A prosthetic hand has a soft silicone liner inside a rigid shell, and this part gives the liner a firm thread so that an M4 × 6 button-head screw can hold it to the shell. The screw passes 2.5 mm of shell and reaches 3.5 mm below the liner's outer face; around it the liner has a round pad 14 mm across and at least 4.8 mm thick, moulded round the part. It carries no finger load, but must neither pull out when the hand is drawn off nor turn when the screw is tightened, in constant sweat, and 800 are needed a year.

Silicone can't hold a thread and grips smooth metal poorly, so the part has to lock into it by shape. It is to be turned from 316L stainless. 303 would cut more cleanly, but the sulphur that helps the tool also lets salt sweat pit the steel.

The body is 6 mm across and 4 mm long. The bore is threaded M4 right through, and the screw's 3.5 mm of reach gives five turns at 0.7 mm pitch. In the thinnest pad 0.8 mm of silicone is left to cover the back.

A flange 11 mm across and 1 mm thick stands at mid-length, with silicone on both faces, so it resists pull and push. It leaves 1.5 mm of silicone round its rim in the 14 mm pad. Six 1.3 mm holes on a 4.2 mm radius let the silicone flow through. These plugs stop the ring from turning while the screw runs in, which a plain round flange would not do. To turn, the ring must shear each plug at both faces of the flange, 16 mm² of silicone in all, which at 3 MPa on that radius holds 0.2 N m. Tightened with 0.5 N m, the screw pulls with about 500 N, and its thread turns the ring with about 0.23 N m, slightly more than the plugs alone can hold. By then the ring's front is drawn against the shell, where a friction of 0.2 on a mean radius of 2.6 mm holds another 0.26 N m, so the ring stays put.

The part in CadQuery (millimetres):

```python
"""Anchor. Primed, and plugged while the silicone cures over its back and through its flange."""

import cadquery as cq

ANCHOR_D = 6
ANCHOR_L = 4
ANCHOR_FLANGE = 11
ANCHOR_FLANGE_T = 1
ANCHOR_KEYS, ANCHOR_KEY_D, ANCHOR_KEY_R = 6, 1.3, 4.2  # holes in the flange, which the silicone fills

bore = 4

flange = (
    cq.Workplane("XY", origin=(0, 0, (-ANCHOR_FLANGE_T - ANCHOR_L) / 2))
    .circle(ANCHOR_FLANGE / 2)
    .extrude(ANCHOR_FLANGE_T)
)

anchor = (
    cq.Workplane("XY")
    .circle(ANCHOR_D / 2)
    .extrude(-ANCHOR_L)
    .union(flange)
    .faces(">Z")
    .workplane(origin=(0, 0, 0))
    .hole(bore)
    .polarArray(ANCHOR_KEY_R, 0, 360, ANCHOR_KEYS)
    .hole(ANCHOR_KEY_D)
)

result = anchor
```
